A formed plastic basin of disinfectant is closed by a flat plastic plate, and this part keeps fog and splashes in between them at 300 Pa. Both flanges measure 272 × 232 mm with corners of 42 mm radius, and the rounding of the basin's mouth ends at about 240 × 200 mm. Twelve M4 screws, up to 105 mm apart, draw them together on steel spacers 7 mm across that fix the gap at 2 mm; from the flange's centre they stand at (±129, ±38), (±119, ±99), (±45, 109), (−15, −109) and (75, −109). Outside each flange a frame of 2 mm stainless steel, 15 mm wide, lies under the same screws and keeps the plastic from bowing between them. The joint is opened now and then for service, and 300 are needed a year.

Formed plastic isn't flat, and the pressure is tiny, so I want something soft that follows the flange and doesn't push it apart between screws. Closed-cell silicone foam does that, takes no liquid up and stands dilute disinfectant. Solid rubber would need far more force to close.

The sheet is 3 mm thick, and the spacers stop it at 2 mm, a squeeze of a third however hard the screws are turned.

The ring follows the flange outside. Inside it starts at 242 × 202 mm, 1 mm beyond the mouth's rounding, so all of its 15 mm width lies on flat plastic. The twelve holes are 7.5 mm, to pass the spacers, and leave an unbroken path of at least 4.2 mm on the wet side. A steel-rule die cuts outline and holes in one stroke.

CAD program (build123d, mm):

```python
"""Hood gasket. The flange's centre lies at (0, -5), not at the origin; the underside is at z = 0."""

from build123d import *

SIDES = (-1, 1)


def corners(x, y, centre=(0, 0)):
    return [(centre[0] + i * x, centre[1] + j * y) for j in SIDES for i in SIDES]


GASKET_T = 3
DUCT_X = 30
CHAMBER_W = 236
CHAMBER_D = 196
CHAMBER_R = 24
CHAMBER_Y = -5
CHAMBER_FLANGE = 18
DUCT_EAR_X, END_LEG_Y = 45, 109
DUCT_EARS = [(DUCT_X + side * DUCT_EAR_X, CHAMBER_Y - END_LEG_Y) for side in SIDES]
LEGS = corners(129, 38, (0, CHAMBER_Y)) + corners(119, 99, (0, CHAMBER_Y)) + [(side * DUCT_EAR_X, CHAMBER_Y + END_LEG_Y) for side in SIDES] + DUCT_EARS
GASKET_SPACER_D = 7


def bores(places, d, z=0, depth=20):
    """Upright holes through a plate that lies at z."""
    with BuildPart() as holes:
        with Locations(*[(x, y, z) for x, y in places]):
            Cylinder(d / 2, depth)
    return holes.part


def flange_outline(flange=CHAMBER_FLANGE):
    with BuildSketch() as outline:
        with Locations((0, CHAMBER_Y)):
            RectangleRounded(CHAMBER_W + 2 * flange, CHAMBER_D + 2 * flange, CHAMBER_R + flange)
    return outline.sketch


thickness = GASKET_T
hole = GASKET_SPACER_D + 0.5

with BuildPart() as ring:
    with BuildSketch():
        add(flange_outline())
        add(flange_outline(3), mode=Mode.SUBTRACT)
    extrude(amount=thickness)
    add(bores(LEGS, hole), mode=Mode.SUBTRACT)

result = ring.part
```
